Design the moving arm of a disk drive, which swings 28° about a bought pivot sleeve, 9.47 mm across with a 10.6 mm flange below. Datum: pivot axis, and the drive's underside for heights. The flange's face is at 12.4. Two 70 mm platters, on a spindle 41.1 mm from the pivot axis, so that their rims pass 6.1 mm from it, fill heights 17.06 to 18.33 and 20.73 to 22.0, and each of their four faces needs a head suspension, swaged into a 2.2 mm hole at 20 mm radius on a face 0.8 mm from the platter. Opposite the heads, a flat coil in a plastic carrier starts 9.8 mm behind the axis, from height 14.2 to 16.6. Coil side parts weigh on the pivot with roughly 37 g mm, and the whole must balance so that a 250 g shock can't turn it. A flex cable's guide needs a flat side face near the pivot. Low inertia matters, as seeks reach 66,000 rad/s². Height is free from 7.3 to 24.3, with exceptions near the pivot. Under the pivot, a post of the base, up to 11.5 mm across, rises to 11.6. Beside it, across from the cable's guide, a ledge of the base rises to 18.9 and comes within 9.4 mm of the axis. Behind the axis, magnets leave only 13.6 to 17.2 beyond 14.5 mm radius, the lower yoke, up to 9.8, comes within 12.3 mm of the axis, and the top yoke, from 21.0 up, comes within 10.4 mm of the axis. 2,000,000 a year.

Four heads need only three arms, since the middle one serves two platters. Each is 0.8 mm thick, exactly what is left between the platters with 0.8 mm on both sides; only the topmost tip is thinned to 0.65. A tapering window lightens them.

Nearly everything shares one outline along the pivot, so I saw slugs from a 6061-T6 extrusion, mill them, and slit the arms with a 63 mm saw. Nickel plating seals the surface.

For balance, the metal under the lowest arm stays solid from 7.6 to 14.5 mm height. This nose gives about 29 g mm; arms and suspensions supply most of the rest. A 1 mm slit parts it from the arm above. The 2.2 mm hole runs through arms and nose alike, so one swaging ball can pass.

Behind the bore, two prongs as thick as the coil reach back to 14 mm from the axis. A 0.8 mm groove on their inner side lets the moulded carrier lock in. The side face for the guide lies 6.1 mm from the axis, at 15° to the arm.

CAD program (FreeCAD, mm):

```python
"""Arm block."""

import math

import FreeCAD as App
import Part
from FreeCAD import Vector


def both_sides(corners, middle=0):
    """The corners of one half and their mirror image, about the line y = middle."""
    return [(x, middle + y, r) for x, y, r in corners] + [(x, middle - y, r) for x, y, r in reversed(corners) if y]


PLATTER_T = 1.27
PLATTER_TOP = 22
SPACER_T = 2.4
PLATTER_ZS = [PLATTER_TOP - 2 * PLATTER_T - SPACER_T, PLATTER_TOP - PLATTER_T]  # two platters
PIVOT_D = 9.5
BLOCK_Z, BLOCK_TOP, ARM_T, ARM_GAP = 12.4, 24, 0.8, 0.8  # three like arms
TIP_X, TIP_STEP = 16.5, 0.15
NOSE_X, NOSE_Z, NOSE_SLIT = 6.4, 7.6, 1  # under the arms the block is left solid, and balances the coil
SLOT_H = PLATTER_T + 2 * ARM_GAP
SLOT_ZS = [z - ARM_GAP for z in PLATTER_ZS]
ARM_TOP, NOSE_TOP = SLOT_ZS[1] + SLOT_H + ARM_T, SLOT_ZS[0] - ARM_T - NOSE_SLIT
SLOT_D, SLOT_ROOT, SLOT_SPAN = 63, 5.6, (15, 65)
BLOCK_BACK = -5.9
BLOCK = [(4, -5.24, 0.5), (5.9, -6.7, 0.5), (7.4, -3.5, 0.5), (15, -3.7, 1), (17.5, -2.7, 1), (23.4, -2.7, 1), (23.4, 2.7, 1), (17.5, 2.9, 1), (2.8, 5.6, 2), (BLOCK_BACK, 7.5, 1), (BLOCK_BACK, -7.9, 0.4)]
COIL_Y = 0.9  # fork and coil lie off the arm's axis, and balance the flex guide
FORK = both_sides([(BLOCK_BACK, 5.3, 0), (-14, 10.6, 0.5), (-14, 7.6, 0.4), (-12.6, 7.8, 0.4), (-8.6, 4.8, 0.6)], COIL_Y)
KEY_AT, KEY_D, KEY_T = (-17.6, COIL_Y), 20, 0.8  # a sawn groove inside the fork, which the coil holder fills
ARM_WINDOW = ((9.2, 3.6), (13.8, 2.6))  # x and diameter of its two ends
BLOCK_HOLES, BLOCK_HOLE_D, BLOCK_HOLE_DEPTH = [(5.5, -3.1), (-4.2, -5.7)], 1.6, 5
COIL_Z = 14.2
COIL_T = 2.4
KEY_Z = COIL_Z + (COIL_T - KEY_T) / 2
SWAGE_X = 20
SWAGE_D = 2.2


def outline(corners, z):
    """A face through (x, y, corner radius), at height z."""
    points = [Vector(x, y, z) for x, y, _ in corners]
    edges, ends = [], []
    for i, (_, _, r) in enumerate(corners):
        p = points[i]
        back = (points[i - 1] - p).normalize()
        ahead = (points[(i + 1) % len(points)] - p).normalize()
        half = back.getAngle(ahead) / 2
        start, end = p + back * (r / math.tan(half)), p + ahead * (r / math.tan(half))
        if r:
            middle = p + (back + ahead).normalize() * (r / math.sin(half) - r)
            edges.append(Part.Arc(start, middle, end).toShape())
        ends.append((start, end))
    for (_, a), (b, _) in zip(ends, ends[1:] + ends[:1]):
        edges.append(Part.LineSegment(a, b).toShape())
    return Part.Face(Part.Wire(Part.sortEdges(edges)[0]))


def fork():
    prongs = outline(FORK, COIL_Z).extrude(Vector(0, 0, COIL_T))
    groove = Part.makeCylinder(KEY_D / 2, KEY_T, Vector(*KEY_AT, KEY_Z))
    return prongs.cut(groove)


def platter_slot(z, height):
    """A wide arc-shaped slot about the pivot, with round ends."""
    start, end = (math.radians(a) for a in SLOT_SPAN)
    middle = (start + end) / 2
    inner, centre, outer = SLOT_ROOT, SLOT_ROOT + SLOT_D / 2, SLOT_ROOT + SLOT_D

    def polar(r, a, along=0):
        return Vector(r * math.cos(a) - along * math.sin(a), r * math.sin(a) + along * math.cos(a), z)

    arcs = [
        Part.Arc(polar(inner, start), polar(inner, middle), polar(inner, end)),
        Part.Arc(polar(inner, end), polar(centre, end, SLOT_D / 2), polar(outer, end)),
        Part.Arc(polar(outer, end), polar(outer, middle), polar(outer, start)),
        Part.Arc(polar(outer, start), polar(centre, start, -SLOT_D / 2), polar(inner, start)),
    ]
    return Part.Face(Part.Wire([arc.toShape() for arc in arcs])).extrude(Vector(0, 0, height))


block = outline(BLOCK, NOSE_Z).extrude(Vector(0, 0, BLOCK_TOP - NOSE_Z))

# seat for the pivot's flange
block = block.cut(Part.makeBox(20, 20, 10, Vector(NOSE_X - 20, -10, BLOCK_Z - 10)))
block = block.cut(Part.makeBox(10, 10, 1, Vector(TIP_X, -5, ARM_TOP - TIP_STEP)))
block = block.fuse(fork())

for heights, wide in (((*SLOT_ZS, ARM_TOP), SLOT_H), ((NOSE_TOP,), NOSE_SLIT)):  # room for the platters, and the slit under the lowest arm
    for z in heights:
        block = block.cut(platter_slot(z, wide))

(x0, d0), (x1, d1) = ARM_WINDOW
corners = [(x0, -d0 / 2), (x1, -d1 / 2), (x1, d1 / 2), (x0, d0 / 2), (x0, -d0 / 2)]
window = Part.Face(Part.makePolygon([Vector(x, y, NOSE_TOP) for x, y in corners])).extrude(Vector(0, 0, BLOCK_TOP))
for x, d in ARM_WINDOW:
    window = window.fuse(Part.makeCylinder(d / 2, BLOCK_TOP, Vector(x, 0, NOSE_TOP)))
block = block.cut(window.removeSplitter())

block = block.cut(Part.makeCylinder(PIVOT_D / 2, BLOCK_TOP + 1))
block = block.cut(Part.makeCylinder(SWAGE_D / 2, BLOCK_TOP + 1, Vector(SWAGE_X, 0, 0)))
for x, y in BLOCK_HOLES:
    block = block.cut(Part.makeCylinder(BLOCK_HOLE_D / 2, BLOCK_HOLE_DEPTH, Vector(x, y, BLOCK_TOP - BLOCK_HOLE_DEPTH)))

result = block.removeSplitter()
Part.show(result)
```
